On a floor scrubber, this piece holds one end of an upright 12 mm pin, 23 mm out from the upright steel face that it stands on; 6,000 are needed a year for a wet, detergent-splashed underside. Two of them, one above and one below, hold the 25 mm square tube of a foot pedal, and a third holds the top of the squeegee's swivel pin. The pair stands on a 40 mm square tube with edges rounded to 4.5 mm, and the outer 3.4 mm of each foot lies over such an edge; the third stands on a flat plate. The worst load is at the pedal: 133 N from a foot, 455 mm behind the pin, tilts the tube between its pair, and the tube's front end lies 15 mm ahead of the pin. There is 0.4 mm of play over the tube and as much under it. The pin measures 11.94 mm, and its hole in the tube 12.1 mm.

One flat blank serves all three places, since it is the same either way up. It is laser-cut from 6 mm S235, which welds straight on to a steel face and is then powder coated. At the pedal pair the outer weld also fills the gap over the rounded edge, which grows to 1.6 mm.

The plate is 38 mm long and 30 mm wide. That leaves 8.8 mm of steel round the 12.3 mm hole at the tip and at both sides. The outer corners are rounded to 14 mm.

The pedal load is met, because the pin stops the tilt before the tube can wedge between the lugs. The pin's play allows a tilt of 0.36/37.8 in the pair of lugs and 0.16/25 in the tube, together 0.016 or 0.9°. To bear on both lugs, the tube would have to tilt by 0.8/30 = 0.027, or 1.5°. So the moment of 133 × 455 = 60.5 N·m pulls on the upper lug and pushes on the lower one, along their plates. Their middles are 31.8 mm apart, which makes 1.9 kN each, or 18 MPa on the 17.7 × 6 = 106 mm² beside the hole. The 133 N itself bends the lower lug with at most 133 × 38 = 5.1 N·m on a section modulus of 30 × 6²/6 = 180 mm³, or 28 MPa. The yield is 235 MPa.

The weak spot is wear. Once it has opened the tube's hole by another 0.3 mm, the tube starts to wedge, and bears on the lower lug's tip, 15 mm behind the pin. Without the pin's help that would be 133 × 470/30 = 2.1 kN, and 2,084 × 38 = 79 N·m at the foot, or 440 MPa: the lug would bend until the pin holds again. A pin or tube that is worn so far must be replaced.

CAD program (FreeCAD, mm):

```python
"""Lug. A pin's lug, which stands out along x from its foot."""

import FreeCAD as App
import Part
from FreeCAD import Vector

PIN_D, LUG, LUG_HOLE = 12, (38, 30, 6), 23

PIN_HOLE = PIN_D + 0.3

length, width, t = LUG
lug = Part.makeBox(length, width, t, Vector(0, -width / 2, 0))
corners = [
    e for e in lug.Edges
    if abs(e.CenterOfMass.x - length) < 1e-3 and abs(e.CenterOfMass.z - t / 2) < 1e-3
]
lug = lug.makeFillet(14, corners)
lug = lug.cut(Part.makeCylinder(PIN_HOLE / 2, t + 2, Vector(LUG_HOLE, 0, -1)))

result = lug
Part.show(result)
```
